- Pads the inside of a hard thigh shell, so that a walking aid can push on the leg for two hours.
- Datum: the middle of the shell's inner face, which is a cylinder of 79.8 mm radius with its axis along the thigh.
- Along the thigh the shell is 72 mm long in the middle and up to about 82 toward its sides, where its corners are rounded. Across it is 110 mm.
- Strap slots run along the thigh near both side edges. They start 46.5 mm from the middle and must stay open.
- The push is 47 N, at every step. Worn over trousers, with sweat and some rain.
- 1,600 a year.

Pressure and the strap slots set the outline. The cushion is 76 mm along the thigh and about 86 across, which spreads the push to 47 / (76 x 86) = 0.007 MPa. At that width its edge stays about 3 mm clear of the slots.

In the middle it stands 2 mm past the shell at each end, so the leg meets foam before the hard edge.

It is 8 mm thick everywhere, with its back at the shell's 79.8 mm radius and its face at 71.8. A flat sheet bent into the shell would pucker on its face and pull at the glue, so the foam is pressed to the curve. The sides slope by 3 degrees to leave the tool. The corners are rounded to 12 mm and the edge toward the leg to 3.5 mm, so that no ridge shows through the trousers. It is glued in and has a mesh face.

The part in FreeCAD (millimetres):

```python
"""Thigh cushion. x runs along the thigh and z away from it. The middle of the shell's inner face lies at z = -24.2."""

from math import radians, sqrt, tan

import FreeCAD as App
import Part
from FreeCAD import Vector

THIGH_R = 82
THIGH_TOP = -22
THIGH_WALL = 2.2
THIGH_L = 98
CUSHION_T, CUSHION_L, CUSHION_W = 8, 76, 86


def thigh_drum(depth):
    """The thigh as a cylinder, that far under the shell's outer face."""
    drum = Part.makeCylinder(THIGH_R - depth, 3 * THIGH_L)
    drum.Placement = App.Placement(
        Vector(-1.5 * THIGH_L, 0, THIGH_TOP - THIGH_R), App.Rotation(Vector(0, 1, 0), 90)
    )
    return drum


def thigh_height(y, depth=0):
    return THIGH_TOP - THIGH_R + sqrt((THIGH_R - depth) ** 2 - y * y)


def rounded_rectangle(length, width, radius, z):
    """A closed wire at height z, centred on the z axis."""
    x, y = length / 2, width / 2
    cx, cy = x - radius, y - radius
    mx, my = cx + radius * sqrt(0.5), cy + radius * sqrt(0.5)
    return Part.Wire([
        Part.LineSegment(Vector(x, -cy, z), Vector(x, cy, z)).toShape(),
        Part.Arc(Vector(x, cy, z), Vector(mx, my, z), Vector(cx, y, z)).toShape(),
        Part.LineSegment(Vector(cx, y, z), Vector(-cx, y, z)).toShape(),
        Part.Arc(Vector(-cx, y, z), Vector(-mx, my, z), Vector(-x, cy, z)).toShape(),
        Part.LineSegment(Vector(-x, cy, z), Vector(-x, -cy, z)).toShape(),
        Part.Arc(Vector(-x, -cy, z), Vector(-mx, -my, z), Vector(-cx, -y, z)).toShape(),
        Part.LineSegment(Vector(-cx, -y, z), Vector(cx, -y, z)).toShape(),
        Part.Arc(Vector(cx, -y, z), Vector(mx, -my, z), Vector(x, -cy, z)).toShape(),
    ])


low = thigh_height(CUSHION_W / 2, THIGH_WALL + CUSHION_T) - 1
inset = (THIGH_TOP - low) * tan(radians(3))
cushion = Part.makeLoft([
    rounded_rectangle(CUSHION_L, CUSHION_W + 2, 12, THIGH_TOP),
    rounded_rectangle(CUSHION_L - 2 * inset, CUSHION_W + 2 - 2 * inset, 12 - inset, low),
], True, True)
cushion = cushion.common(thigh_drum(THIGH_WALL))
cushion = cushion.cut(thigh_drum(THIGH_WALL + CUSHION_T))

# the face against the thigh is the cylinder with the smaller radius
thigh_face = min(
    [f for f in cushion.Faces if isinstance(f.Surface, Part.Cylinder)],
    key=lambda f: f.Surface.Radius,
)
cushion = cushion.makeFillet(3.5, thigh_face.Edges)

result = cushion
Part.show(result)
```
